Two control panels on one instrument each have a setting knob, so 6,000 are needed a year. The knob turns a rotary encoder endlessly against detents of 10 N mm.

Measured from the panel's face, the encoder's 6 mm shaft ends 7.1 mm out; a flat leaves it 4.5 mm thick. On one panel a spill collar surrounds the shaft: 17 mm outside, 13 mm inside, 4 mm high. The same knob must fit over it. The nearest display edge is 21 mm from the shaft's axis. A bought spring ring, 9.3 mm inside, 0.4 mm thick and 4 mm wide, is available to tighten the fit. Users wear gloves and wipe the panel with ethanol.

With so little torque, size follows the fingers: 26 mm across, which leaves 8 mm to the display. The knob starts 1 mm off the panel and is 8.5 mm high.

It is moulded in polypropylene, which ethanol doesn't harm and which bends without cracking. The underside is hollow, 22 mm wide at the mouth, so it drops over the 17 mm collar; the boss with its ring, 10.1 mm across, fits inside the collar.

The boss has a D-shaped bore of 5.91 mm for the 6 mm shaft. A 1 mm slit lets it open, and the spring ring closes it again, so the grip doesn't depend on plastic that relaxes. The boss and the hollow have draft, and the mould parts at the rim.

The model, in CadQuery:

```python
"""Panel knob. A spring ring closes its slit boss on the shaft."""

from math import radians, tan
import cadquery as cq

BOARD_Z = -12.9
KNOB_D = 26
SHAFT_END = BOARD_Z + 20


def d_shaft(d, z0, z1):
    """The 6 mm encoder shaft with its flat."""
    plane = cq.Workplane("XY", origin=(0, 0, z0))
    flat = plane.center(0, 3).rect(8, 3).extrude(z1 - z0)
    return plane.circle(d / 2).extrude(z1 - z0).cut(flat)


# Cap, skirt and boss in one profile (r, z)
knob = (
    cq.Workplane("XZ")
    .polyline([
        (0, 1),
        (9.6 / 2 - 6 * tan(radians(1)), 1),
        (9.6 / 2, 7),
        ((KNOB_D - 4) / 2 - 6 * tan(radians(2)), 7),
        ((KNOB_D - 4) / 2, 1),
        (KNOB_D / 2, 1),
        (KNOB_D / 2 - 0.4, 9),
        (0, 9.5),
    ])
    .close()
    .revolve(360, (0, 0, 0), (0, 1, 0))
    .edges("%CIRCLE").edges(">Z").fillet(1.5)
)

# Shaft bore and the slit across the boss
slit = cq.Workplane("XY", origin=(0, 0, 1)).rect(11, 1).extrude(5, taper=1)
knob = knob.cut(d_shaft(5.91, 1, SHAFT_END)).cut(slit)

result = knob
```
